Behind the neck of our white toy robot we want a small dark tongue that continues the neck's dark colour up on to the head. Datum: the head's centre, x forward, z up.

The head's skin is round about z, with a radius of 24 mm at z = -27 and 30.4 at z = -20. It is ABS and has a 3.06 mm hole along x, at y = 0, z = -23.6. The neck's top lies just below, so stay above z = -30. The robot's collar passes under the head as it turns: stand out no more than 2 mm from the skin.

The tongue goes on after the head is closed, from behind. It carries no load, but a child will pick at its edge. Yearly number: 50,000.

A picking fingernail is the only real load, so the cover must lie tight and leave no gap to get under. I make it 1.3 mm thick, with an inner face that follows the head's skin at 0.04 mm, the room for a film of cement.

ABS bonds well to the ABS head, and moulded in a dark colour it needs no paint. It is drawn along x, the same way as it goes on.

The tongue is 16 mm wide with rounded upper corners. It runs from just above the neck to z = -19.8. A 3 mm peg at z = -23.6 enters the head's hole by about 4 mm. It places the cover while the cement sets and resists sideways prying. Its tip is tapered to find the hole.

The part in build123d (millimetres):

```python
"""Nape cover. A dark tongue that runs up from the neck under the back of the head; its peg is cemented in the shell."""

import math
from functools import cache
from build123d import *

DRAFT = 1.0
CONE = 6  # round faces that stand along the pull lean by this much, so that they draw
HEAD_ROWS = [(-29.2, 20.5), (-27, 24), (-20, 30.4), (-12, 33.9), (-3, 35.3), (6, 34.8), (15, 32.3), (22, 28.8), (27.3, 24.8)]  # height, radius
NAPE, NAPE_T, NAPE_PEG = (16, -22.8, -19.8), 1.3, (0, -23.6)  # the dark tongue behind the neck: width, x of its foot, z of its top
SPIGOT_R = 10.5
TRIM_PEG_D = 3
FRONT = Plane.YZ  # sketches read (y, z); its heights read x


def tan(degrees):
    return math.tan(math.radians(degrees))


def outline(corners, grow=0.0):
    """A face from corners (u, v) or (u, v, radius), grown all round."""
    with BuildSketch() as sketch:
        Polygon(*[c[:2] for c in corners], align=None)
        for corner in (c for c in corners if len(c) > 2):
            fillet(sketch.vertices().sort_by_distance(corner[:2])[0], corner[2])
        if grow:
            offset(amount=grow, kind=Kind.INTERSECTION)
    return sketch.face()


def oblong(u0, u1, v0, v1, radius=0.0):
    return outline([(u, v, radius) if radius else (u, v) for u, v in ((u0, v0), (u1, v0), (u1, v1), (u0, v1))])


def prism(plane, face, base, tip, draft=0.0):
    """The face, drawn on the plane, from the height base to the height tip; it narrows by its draft."""
    way = plane.z_dir * (tip - base)
    solid = Solid.extrude(plane.offset(base) * face, way)
    if draft:
        ends = solid.faces().sort_by(Axis(plane.origin, way))
        solid = solid.draft(ends[1:-1], Plane(plane.offset(base).origin, z_dir=way), draft)
    return solid


def turned(plane, profile, at=(0, 0)):
    """The profile's corners (radius, height[, fillet]) revolved about the plane's normal through at."""
    section = Plane.XZ * (profile if isinstance(profile, Face) else outline(profile))
    return (plane.location * Pos(*at)) * Solid.revolve(section, 360, Axis.Z)


def common(a, b):
    """What two solids share."""
    return Part(Compound(a.intersect(b).solids()).wrapped)


def size_at(rows, column, place):
    """A column's value on a smooth curve that passes through the rows and never overshoots them."""
    place = min(max(place, rows[0][0]), rows[-1][0])
    k = max(i for i in range(len(rows) - 1) if rows[i][0] <= place)
    rate = lambda i: (rows[i + 1][column] - rows[i][column]) / (rows[i + 1][0] - rows[i][0])
    blend = lambda p, q: 2 * p * q / (p + q) if p * q > 0 else 0
    p, q = blend(rate(max(k - 1, 0)), rate(k)), blend(rate(k), rate(min(k + 1, len(rows) - 2)))
    step = rows[k + 1][0] - rows[k][0]
    t = (place - rows[k][0]) / step
    return (1 + 2 * t) * (1 - t) ** 2 * rows[k][column] + t * t * (3 - 2 * t) * rows[k + 1][column] + step * t * (1 - t) * ((1 - t) * p - t * q)


def inside(rows, column, place, inset, sign=1):
    """That value for a skin that lies inset further in, measured square to the slope."""
    turns = [math.radians(a) for a in range(-80, 81, 5)]
    return sign * (min if inset >= 0 else max)(sign * size_at(rows, column, place + inset * math.sin(a)) - inset * math.cos(a) for a in turns)


def stations(rows, start, end, count):
    """Places from start to end, at even steps along the rows' steepest curve."""
    fine = [start + (end - start) * k / 200 for k in range(201)]
    run = [0]
    for a, b in zip(fine, fine[1:]):
        run.append(run[-1] + math.hypot(b - a, max(abs(size_at(rows, c, b) - size_at(rows, c, a)) for c in range(1, min(len(rows[0]), 4)))))
    return [size_at(list(zip(run, fine)), 1, run[-1] * k / (count - 1)) for k in range(count)]


def spun(plane, rows, inset, start, end, crown=(0, 0)):
    """A round body through rows (height, radius), from start to end. crown: degrees by which its ends rise to the axis."""
    points = [(inside(rows, 1, h, inset), h) for h in stations(rows, start, end, 15)]
    with BuildSketch() as profile:
        with BuildLine():
            Spline(*points)
            Polyline(points[-1], (0, end + points[-1][0] * tan(crown[1])), (0, start - points[0][0] * tan(crown[0])), points[0])
        make_face()
    return turned(plane, profile.face())


@cache
def head_form(side, inset):
    return spun(Plane.XY.rotated((0, 0, 90 + 90 * side)), HEAD_ROWS, inset, HEAD_ROWS[0][0] + inset, HEAD_ROWS[-1][0] - inset, (CONE, CONE))


def wall_height(room, plane, at, seat, way):
    """Where the line of a boss, from its seat, leaves the room."""
    start = plane.from_local_coords((*at, seat))
    return seat + way * max((point - start).dot(plane.z_dir * way) for point, _ in room.find_intersection_points(Axis(start, plane.z_dir)))


def peg(at, skin, side):
    """The peg of a piece of trim that lies on a skin, which faces along x."""
    r = TRIM_PEG_D / 2
    return turned(FRONT, [(0, skin - 4 * side), (r - 0.4, skin - 4 * side), (r, skin - 3.4 * side), (r, skin + 3 * side), (0, skin + 3 * side)], at)


HEAD_FLOOR = HEAD_ROWS[0][0] - (HEAD_ROWS[0][1] - SPIGOT_R * math.cos(math.pi / 8)) * tan(CONE)  # the underside, at the neck's spigot

wide, foot, top = NAPE
skin = wall_height(head_form(-1, 0), FRONT, NAPE_PEG, 0, -1)
with BuildPart() as cover:
    add(common(head_form(-1, -NAPE_T), prism(FRONT, oblong(-wide / 2, wide / 2, HEAD_FLOOR - 3, top, 2), foot, -40, DRAFT)))
    add(head_form(-1, -0.04), mode=Mode.SUBTRACT)
    add(common(peg(NAPE_PEG, skin, -1), head_form(-1, -NAPE_T / 2)))

result = cover.part
```
